Design the body of a robot's shoulder-size joint. Datum: where the joint's axis z crosses the side branch's axis x.

- Gear: 142 mm outside, entering from below and seated at z = −30.3 by twelve M5 on a 132 circle, reaching 9 mm in. An oil seal sits below it, from z = −77.4.
- Stator: 85 mm, bonded in, z = −22.8 to 11.2.
- Seal cup: 85 mm, bonded in below the stator, z = −30.3 to −22.8. With its shaft seal it keeps the gear's grease from the motor.
- End shield: 82.98 mm spigot, seated at z = 20.2 by four M4 posts, 60 mm out at 45° and every 90°.
- Lid: seam slanted 18°, crossing the axis at z = 50.6, high toward the branch.
- Branch: face at x = 88.9, twelve M6 on 130, 9.4 mm deep, a 111.85 spigot and a slanted M3 locking screw.
- Closing ring: 145.2 mm inside, at the lower end.

Wires pass from under the lid into the branch. Keep within 160 mm across. Load 404 N m; grease inside, splashes outside. 3,000 a year.

Two crossing barrels with a hollow between them would waste most of a milled block, and 3,000 a year carries a permanent die. It is A356, gravity die cast with cored hollows, treated to T6, machined and painted.

The barrel is 150 mm across with 4.5 mm cored walls, and a 12 mm blend runs into the branch. In the branch's plain tube 404 N m gives 404,000 / 71,600 = 5.6 MPa.

Gear, stator and shield need one common axis. Their bores step down from 142.02 to 85.06 to 83 mm, so one tool can cut all three from below in one clamping.

The gear seats on a 13 mm bulkhead. Its screw holes are drilled 11.8 mm deep with a flat-ended drill and stay blind, so grease can't pass them; a 118° point would reach 1.3 mm further and break through the last 1.2 mm. The seal cup closes the bore in the middle. Above it a sleeve holds the stator, and the space round the sleeve lets wires into the branch. Ribs rise under the four posts, and bosses stand behind the branch's screws.

The model, in build123d:

```python
"""Large housing."""

import functools
import math
from types import SimpleNamespace as Sizes
from build123d import *

WRIST_OFFSET = 163.9  # axis 5 beside axis 1
WRIST_STEP = 115.7  # from one wrist axis to the next but one
ELBOW_OFFSET = 130  # upper tube to forearm tube
PITCH = {2: 0.4, 2.5: 0.45, 3: 0.5, 4: 0.7, 5: 0.8, 6: 1, 8: 1.25, 12: 1.75}
WASHER = {3: (6, 0.5), 4: (8, 0.5), 6: (11, 1.6)}
CENTRING = 0.02  # the spigots that line up gear, output flange and end shield: H6 on h6, finish-turned
BOND = 0.06
LEAD = 0.4  # lead-in chamfer
SLANT = 18  # of the housing's rim
LIP = 1.5  # step that carries the slide ring
SLIDE_T = 1
COVER_T = 1.5
ALIGN = Sizes(screw=3, long=10, slant=45, behind=2.5, inset=1.5, hole=3.1, through=8, spot=3.5, pocket=6, boss=11)  # the slanted screw that clocks a seam and locks its twist
PORT_RING = 4
CORE_RADIUS = 2
BEARING_W = 7
SHIELD = Sizes(t=4, spigot=2, lip=1.5)
SNAP_RING = Sizes(wide=2.3, deep=0.6, groove=1.3, land=1.2, gap=30)
SEAL_CUP = Sizes(t=1.2, hub=2, seal=4)
STAR = Sizes(t=1.5, arms=6, arm=5, above=1.3)
BRAKE_WASHER = Sizes(t=0.8, tab=1.4, slot=4, play=0.25)
SPRING_ROOM = 0.3  # from the fitted disc spring to flat
DISC_H = 2.8
BOARD = Sizes(t=1.6, above=13, hole=19, notch=15, peg=3)
SINK = Sizes(t=3, above=3, hub=30)
MAGNET_RING = Sizes(d=29, track=2.5, hub=23, h=7.5, above=1.5, screw=3)
OPTIC = Sizes(deep=5.1, wide=4, h=1.7, gap=1.2, inset=3, lines_per_inch=212)
LEAD_NOTCH = 9  # way for the motor's leads
ARM_KIT = Sizes(name="Arm", journal=25, bearing=6805, bearing_d=37, pin_at=33, star_hub=46, disc=44, disc_bore=23, washer=42, groove=23.9)


def module(**sizes):
    """A joint module. Its origin is where the joint's axis, z, meets the port's, x; the output looks down, the cap up."""
    m = type("Module", (), sizes)
    m.r = m.d / 2
    m.port_r = m.r - 0.5
    m.ring_d = m.d + 0.2
    m.lip_d = m.ring_d - 2 * (COVER_T + SLIDE_T)
    m.ring_w = LIP + m.groove - 0.3
    m.z_front = -m.out + m.rim + m.groove
    m.z_gear = -m.out + m.hub
    m.z_ring = m.z_gear + m.gear.screw + 1
    m.z_brim = m.z_gear + m.gear.long
    m.z_floor = m.z_brim + m.bulkhead
    m.z_stack = m.z_brim + 2 + m.motor.ends
    m.z_stack_end = m.z_stack + m.motor.stack
    m.z_seat = m.z_stack_end + m.motor.ends + 1.5 + SHIELD.spigot
    m.z_shield = m.z_seat + SHIELD.t
    m.z_front_bearing = m.z_gear + 1 - BEARING_W
    m.z_rear_bearing = m.z_shield - SHIELD.lip - BEARING_W
    m.z_boss = m.z_rear_bearing - SNAP_RING.groove - SNAP_RING.land
    m.z_seal = m.z_brim - SEAL_CUP.seal
    m.z_star = m.z_shield + STAR.above
    m.z_slot = m.z_star - BRAKE_WASHER.t - 0.5
    m.z_spring = m.z_star + STAR.t + BRAKE_WASHER.t
    m.z_clip = m.z_spring + m.spring.t + SPRING_ROOM
    m.z_board = m.z_shield + BOARD.above
    m.z_disc = m.z_board - OPTIC.h - OPTIC.gap - DISC_H
    m.z_sink = m.z_board + BOARD.t + SINK.above
    m.z_deck = m.z_sink + SINK.t
    m.z_tube_end = m.z_deck + MAGNET_RING.above + MAGNET_RING.h
    m.z_cap_boss = m.z_deck + m.cap_post
    m.z_rim = m.r * (1 - math.tan(math.radians(SLANT)))
    m.shield_bore = m.motor.d - 2
    m.sleeve_d = m.motor.d + 2 * m.wall + 1
    m.board_r = m.post_at + m.post + 1.5
    return m


LARGE = module(
    name="Large", d=150, out=89.3, port=WRIST_OFFSET - WRIST_STEP + ELBOW_OFFSET - 89.3, top=88, blend=12, nose=5, rim=5, groove=6.5,
    wall=4.5, hub=17, seal=5, bulkhead=13, pilot=112, kit=ARM_KIT, shaft_bore=21, shaft_seal=Sizes(bore=40, d=50),
    seam=Sizes(screw=6, long=16, n=12, pcd=130),
    gear=Sizes(frame=32, d=142, long=42, teeth=81, spline=110, face=15, race=104, roller=9, bore=36, screw=5, pcd=132, n=12, bolt=45, out_pcd=98, out_bolt=20, bears=(281, 841), grams=(1400, 200, 950, 350)),
    motor=Sizes(d=85, stack=34, ends=5.5, gap=63, bore=51, torque=3.4, amps=15, wire="AWG14", pins="VWU", grams=(520, 140, 249)), spring=Sizes(t=0.7, free=1.9, newtons=400),
    post=4, post_at=60, posts=(45, 135, 225, 315), cap_post=34, brake_angle=270, lead_angle=-22, wing=(42, 30), rated=270, peak=330, speed=120,
    leads=(100, 23, 45), tails=(41, 35), lead_top=37, sockets=Sizes(tube=(40, 105), port=(40, 72), motor=(42, -22), brake=(36, 246), encoder=(44, 151)),
    cans=((56, 159), (56, 173), (56, 187), (56, 201), (39, 293)), pegs=((32.5, -21), (47.2, -14.7)))
UP = (Align.CENTER, Align.CENTER, Align.MIN)
DOWN = (Align.CENTER, Align.CENTER, Align.MAX)
FLIP = Rot(180, 0, 0)


def corners(outline):
    """An outline of (diameter, z) or (diameter, z, chamfer) as points (radius, z)."""
    points, out = [Vector(row[0] / 2, row[1]) for row in outline], []
    for k, row in enumerate(outline):
        here, sides = points[k], (points[k - 1], points[(k + 1) % len(points)])
        out += [here + (side - here).normalized() * row[2] for side in sides] if len(row) > 2 else [here]
    return [(p.X, p.Y) for p in out]


def half_section(outline):
    with BuildSketch(Plane.XZ) as section:
        with BuildLine():
            Polyline(corners(outline), close=True)
        make_face()
    return section.sketch


def turned(outline):
    with BuildPart() as piece:
        revolve(half_section(outline), Axis.Z)
    return piece.part


def round_about(radius, angles, z=0):
    return [Rot(0, 0, angle) * Pos(radius, 0, z) for angle in angles]


def bolt_circle(pcd, n, z=0, turn=0):
    """n places that straddle the x axis."""
    return round_about(pcd / 2, [turn + (k + 0.5) * 360 / n for k in range(n)], z)


def tap_depths(d, grip):
    """Depth of the thread and of the drill for a screw that goes in by grip."""
    return grip + 1.5 * PITCH[d], grip + 3.5 * PITCH[d]


@functools.cache
def tapped_hole(d, grip):
    thread, drill = tap_depths(d, grip)
    return turned([(0, 0), (0, -drill), (d - PITCH[d], -drill), (d - PITCH[d], -thread), (d, -thread), (d, 0)])


def port_face(m):
    return Pos(m.port, 0, 0) * Rot(0, 90, 0)


def rim_plane(m, above=0):
    return Plane(Pos(0, 0, m.z_rim) * Rot(0, -SLANT, 0)).offset(above)


def seam_places(m, z=0):
    return bolt_circle(m.seam.pcd, m.seam.n, z)


def seam_grip(m):
    return m.seam.long - m.rim - WASHER[m.seam.screw][1]


def gear_grip(m):
    return m.gear.bolt - (m.z_brim - m.z_ring)


def post_places(m, z=0):
    return round_about(m.post_at, m.posts, z)


def align_seat(m):
    """Under the alignment screw's head, in the frame of a seam, whose z points into the flange. It stands between two of the seam's screws."""
    return Rot(0, 0, 186 + 360 / m.seam.n) * Pos(m.port_r - ALIGN.inset, 0, -ALIGN.behind) * Rot(0, 180 - ALIGN.slant, 0)


def along_slant(deep):
    return deep / math.cos(math.radians(ALIGN.slant))


def align_pocket(m, long=12):
    a = ALIGN
    return align_seat(m) * turned([(0, -a.through), (a.hole, -a.through), (a.hole, 0), (a.pocket, 0), (a.pocket, long), (0, long)])


ALIGN.spot_deep = round(along_slant(ALIGN.behind) + ALIGN.spot / 2 * math.tan(math.radians(ALIGN.slant)) + 0.1, 1)


def tee(m, front, rear, port):
    """Barrel and port, blended into one another."""
    with BuildPart() as body:
        Cylinder(m.r, 4 * m.r, rotation=(0, 0, 180))
        with Locations(Rot(0, 90, 0)):
            Cylinder(m.port_r, port, align=UP)
        fillet(body.edges().filter_by(GeomType.BSPLINE), m.blend)
        split(bisect_by=Plane.XY.offset(front), keep=Keep.TOP)
        split(bisect_by=rim_plane(m, rear), keep=Keep.BOTTOM)
    return body.part


def port_room(m, floor):
    """The hollow of the port, less a boss for each screw of the seam and the barrel's wall below the floor."""
    with BuildPart() as room:
        with BuildSketch(Plane(Rot(0, 90, 0))):
            Circle(m.port_r - m.wall)
            with Locations(bolt_circle(m.seam.pcd + 2 * m.wall, m.seam.n)):
                SlotCenterToCenter(2 * m.wall, 2 * m.seam.screw + 1, mode=Mode.SUBTRACT)
            offset(amount=-3)
            offset(amount=3)
        extrude(amount=m.port - PORT_RING)
        with Locations(port_face(m) * align_seat(m)):
            Cylinder(ALIGN.boss / 2, 12, mode=Mode.SUBTRACT)
        with Locations((0, 0, floor)):
            Cylinder(m.r, m.d, align=DOWN, rotation=(0, 0, 180), mode=Mode.SUBTRACT)
    return room.part


def housing_room(m, stock=0):
    """The cored hollow round the stator's sleeve, with a rib and boss under each post."""
    bore, seat = m.d - 2 * m.wall, m.z_seat + stock
    with BuildPart() as room:
        revolve(half_section([(0, seat), (m.sleeve_d, seat), (m.sleeve_d, m.z_floor), (bore, m.z_floor), (bore, m.top), (0, m.top)]), Axis.Z)
        fillet(room.edges().group_by(Axis.Z)[0], CORE_RADIUS)
        with BuildSketch(Plane.XY.offset(m.z_floor)):
            with Locations(post_places(m)):
                Rectangle(m.r - m.wall, 2 * m.post + 1)
        extrude(amount=seat - m.z_floor, mode=Mode.SUBTRACT)
        with Locations(round_about(m.motor.d / 2, [m.lead_angle], m.z_stack_end + 1)):
            Box(4 * m.wall, LEAD_NOTCH, seat - m.z_stack_end, align=UP)
        add(port_room(m, m.z_floor + CORE_RADIUS + 0.5) - Solid.make_cylinder(bore / 2 - 0.5, 2 * m.d, Plane.XY.offset(-m.d).rotated((0, 0, 180))))
    return room.part


def housing_bore_outline(m):
    gear, stator = m.gear.d + CENTRING, m.motor.d + BOND
    return [(0, m.z_front), (gear + 2 * LEAD, m.z_front), (gear, m.z_front + LEAD), (gear, m.z_brim), (stator, m.z_brim, LEAD), (stator, m.z_stack_end),
            (m.shield_bore, m.z_stack_end), (m.shield_bore, m.z_seat + 1), (0, m.z_seat + 1)]


def port_cutters(m):
    mouth = turned([(0, 0), (0, -PORT_RING - 0.2), (m.pilot, -PORT_RING - 0.2), (m.pilot, -LEAD), (m.pilot + 2 * LEAD, 0)])
    return [port_face(m) * mouth, port_face(m) * align_pocket(m), *(port_face(m) * place * tapped_hole(m.seam.screw, seam_grip(m)) for place in seam_places(m))]


m = LARGE

with BuildPart() as housing:
    add(tee(m, m.z_front + LIP, 0, m.port))
    with Locations((0, 0, m.z_front)):
        Cylinder(m.lip_d / 2, LIP, align=UP)
    add(housing_room(m), mode=Mode.SUBTRACT)
    revolve(half_section(housing_bore_outline(m)), Axis.Z, mode=Mode.SUBTRACT)
    add(port_cutters(m), mode=Mode.SUBTRACT)
    with Locations([place * FLIP for place in bolt_circle(m.gear.pcd, m.gear.n, m.z_brim)]):
        add(tapped_hole(m.gear.screw, gear_grip(m)), mode=Mode.SUBTRACT)
    with Locations(post_places(m, m.z_seat)):
        add(tapped_hole(m.post, 2 * m.post), mode=Mode.SUBTRACT)

result = housing.part
```
